Battery, electronics and motors of a pool robot share one housing under water. This gasket seals its cover.

- Groove in the tub's flange: 3.8 mm wide, 2.4 mm deep, with 0.6 mm radii at its floor. The cover's face is flat and closes on the flange.
- The groove's centre line runs 1.4 mm outside a six-sided outline with corners at x ±100, y 142; x ±100, y 205; x ±76, y 249. These corners are rounded to 5 mm. x is measured from the centre plane, y from the front axle.
- Twelve screws pull the cover down until plastic meets plastic.
- IP68 at 2 m depth, for years; the cover may be opened for repair and closed again.
- Needed: 20,000 a year.

A round cord suits this groove: it seals on two narrow lines and needs little force from the screws. At 3 mm it is squeezed from 3.0 to 2.4 mm, a fifth. Its section is 7.1 mm² in a groove of about 9 mm², so there is room for the rubber to spread and the cover can still close on the flange.

The material is silicone, which keeps its spring after long squeezing, so the same ring can be used again after a repair.

I have it pressed as one closed ring in the groove's own shape, with 6.4 mm radii on the centre line at the corners. Cord cut from a roll would be cheaper in tools, but its glued joint is a likely leak, and a straight cord creeps out of the corners during assembly. The mould parts at half the cord's height, so the flash lies at the sides and not on the sealing lines.

CAD program (FreeCAD, mm):

```python
"""Housing gasket."""

import math

import FreeCAD as App
import Part
from FreeCAD import Vector


def both(half):
    """Points on the left, and their mirror images on the right."""
    return [*half, *((-x, *rest) for x, *rest in reversed(half) if x)]


BOX = [(100, 142), (100, 205), (76, 249)]
GASKET_D = 3
GASKET_OUT = 1.4


def outline(points, radius, grow=0.0):
    """A closed wire with these corners, rounded, then grown outwards."""
    corners = [Vector(x, y, 0) for x, y in points]
    arcs = []
    for i, corner in enumerate(corners):
        u = (corners[i - 1] - corner).normalize()
        v = (corners[(i + 1) % len(corners)] - corner).normalize()
        half_angle = u.getAngle(v) / 2
        inward = (u + v).normalize()
        center = corner + inward * (radius / math.sin(half_angle))
        setback = radius / math.tan(half_angle)
        scale = (radius + grow) / radius
        start = center + (corner + u * setback - center) * scale
        middle = center - inward * (radius + grow)
        end = center + (corner + v * setback - center) * scale
        arcs.append((start, middle, end))

    edges = []
    for i, (start, middle, end) in enumerate(arcs):
        edges.append(Part.LineSegment(arcs[i - 1][2], start).toShape())
        edges.append(Part.Arc(start, middle, end).toShape())
    return Part.Wire(edges)


def box_plan(grow=0.0):
    """The housing's wall at the split, or a line that runs round it."""
    return outline(both(BOX), 5, grow)


path = box_plan(GASKET_OUT)
first = path.Edges[0]
profile = Part.Wire(Part.makeCircle(
    GASKET_D / 2,
    first.valueAt(first.FirstParameter),
    first.tangentAt(first.FirstParameter),
))
gasket = path.makePipeShell([profile], True, False)

result = gasket
Part.show(result)
```
